- Rear half of a planet carrier. Depths run back from its planet side.
- Output bearing, 30 x 37 x 4: its inner ring sits here, from 0.3 to 4.3, and is drawn forward.
- Three 5 mm pins, 9.5 mm from the axis, 120° apart, end at about 3.4; their length varies. Planet shims, 10 mm across, rub on the front.
- Three posts of the output flange stand midway between the pins. Their ends are at 0.8, between 17 and 29.8 mm diameter, with flanks of 8.0 mm radius about the pins and M2.5 threads on a 23 mm circle.
- A rotor hub, 7.8 mm across, spins through the middle.
- A fixed cap lies behind: a hub 19 mm across up to 4.3, with a 0.8 mm chamfer round its top, and a floor at 5.7.
- Half the stall torque, 15.4 N m, passes from pins to posts; 540 N a pin.
- 1,500 a year.

The question is how 15.4 N m gets from this plate into the posts. Three M2.5 screws at 1.1 N m clamp with about 6.6 kN. With friction of 0.15 at 11.5 mm that holds 11 N m, which is too little. So the posts stand in sockets 0.8 mm deep, whose flanks have 0.02 mm of play and carry the rest.

The plate is 7075, turned, with sockets and pin holes cut in one set-up so that they agree. The pin holes are 5.02 mm and go right through, so pin length doesn't matter. Each bears about 540 / (5 × 2.3) = 47 MPa.

A 32 mm lip behind the bearing seat pulls the inner ring forward. The back is hollowed to 28.4 mm diameter, 0.7 mm clear of the cap's hub. The screw heads sink 1.8 mm into counterbores, with 1 mm of metal under them. They are 2.5 mm high, so they end level with the hub's top, and only its chamfer keeps them clear, by about 0.5 mm. The 9 mm bore clears the spinning hub by 0.6 mm.

The part in build123d (millimetres):

```python
"""Carrier plate. Its planet side faces up, at z = 10.8; the brief's depths run down from there."""

import math
from build123d import *

LEAD_IN = 0.3  # chamfer on seats, spigots and rims
EDGE = 0.2  # broken edge
OUTPUT_BEARING = (30, 37, 4, 2, 24)  # 6706-2RS, one at each end of the carrier, back to back
OUTPUT_SEAT = OUTPUT_BEARING[0] + 0.006  # k5
ORBIT = 9.5
PLANETS = 3
PLANET_W = RING_W = 9
PIN_D = 5
SHIM_T = 0.2
END_PLAY = 0.1
PRELOAD_T = 0.5  # a shim in front of this bearing's outer ring, ground in grades from 0.4 to 0.9, by steps of 0.01
MOUNT_TOP = 25.5
LIP_H = 1.2
FRONT_BEARING_Z = MOUNT_TOP - LEAD_IN - OUTPUT_BEARING[2]
RING_TOP = FRONT_BEARING_Z - LIP_H
RING_Z = RING_TOP - RING_W
REAR_BEARING_Z = RING_Z - PRELOAD_T - OUTPUT_BEARING[2]
FLANGE_D = 32
FLANGE_Z = 20.3  # its underside
POST_ANGLE = 180 / PLANETS  # posts lie midway between the planets
CARRIER_TOP = FLANGE_Z - PLANET_W - 2 * SHIM_T - END_PLAY
SOCKET_DEPTH, SOCKET_PLAY, SOCKET_R = 0.8, 0.02, 1  # the posts stand in sockets, whose flanks carry the plate's torque
POST_Z = CARRIER_TOP - SOCKET_DEPTH
POCKET_D = 16  # room of a planet
LAND_D = POCKET_D - 2 * SOCKET_PLAY  # what stands between the sockets
PIN_SLIP = PIN_D + 0.02
SCREW_PCD = 23
SCREW_HOLE, SCREW_BORE, SCREW_SEAT_Z = 2.7, 4.8, 9
CARRIER_Z = 5.8  # the back of the carrier plate's lip
CARRIER_BORE, HOLLOW_D, HOLLOW_Z = 9, 28.4, 7.2  # its back is hollowed over the cap's hub


def polar(radius, angle, z=None):
    x, y = radius * math.cos(math.radians(angle)), radius * math.sin(math.radians(angle))
    return (x, y) if z is None else (x, y, z)


def half_section(*corners):
    """A turned piece's section in the XZ plane, from (diameter, z) or (diameter, z, chamfer)."""
    with BuildSketch(Plane.XZ) as section:
        Polygon(*[(c[0] / 2, c[1]) for c in corners], align=None)
        for d, z, size in (c for c in corners if len(c) == 3):
            chamfer(section.vertices().sort_by_distance((d / 2, z, 0))[0], size)
    return section.sketch.face()


def from_below(z):
    return Plane(origin=(0, 0, z), x_dir=(1, 0, 0), z_dir=(0, 0, -1))


def socket_outline():
    """The socket on +x: two flanks about the planets' pins, and a round end between them."""
    pin, flank = Vector(polar(ORBIT, POST_ANGLE)), LAND_D / 2
    centre = Vector(pin.X + math.sqrt((flank + SOCKET_R) ** 2 - pin.Y**2), 0)
    end, mouth = centre + (pin - centre).normalized() * SOCKET_R, pin + Vector(flank, 0)
    with BuildSketch() as socket:
        with BuildLine():
            side = RadiusArc(end, mouth, -flank)
            mirror(side, Plane.XZ)
            ThreePointArc(end, (centre.X - SOCKET_R, 0), (end.X, -end.Y))
            Polyline(mouth, (FLANGE_D, 0), (mouth.X, -mouth.Y))
        make_face()
    return socket.sketch


seat = OUTPUT_SEAT
with BuildPart() as plate:
    revolve(half_section((HOLLOW_D, CARRIER_Z), (FLANGE_D, CARRIER_Z, EDGE), (FLANGE_D, REAR_BEARING_Z), (seat, REAR_BEARING_Z), (seat, CARRIER_TOP, LEAD_IN),
                         (CARRIER_BORE, CARRIER_TOP, LEAD_IN), (CARRIER_BORE, HOLLOW_Z), (HOLLOW_D, HOLLOW_Z)), Axis.Z)
    with BuildSketch(Plane.XY.offset(POST_Z)):
        with PolarLocations(0, PLANETS, POST_ANGLE):
            add(socket_outline())
    extrude(amount=SOCKET_DEPTH, mode=Mode.SUBTRACT)
    with Locations((0, 0, CARRIER_TOP)), PolarLocations(ORBIT, PLANETS):
        CounterSinkHole(PIN_SLIP / 2, PIN_D / 2 + LEAD_IN, CARRIER_TOP - CARRIER_Z, 90)
    with Locations(from_below(HOLLOW_Z)), PolarLocations(SCREW_PCD / 2, PLANETS, POST_ANGLE):
        CounterBoreHole(SCREW_HOLE / 2, SCREW_BORE / 2, SCREW_SEAT_Z - HOLLOW_Z, POST_Z - HOLLOW_Z)

result = plate.part
```
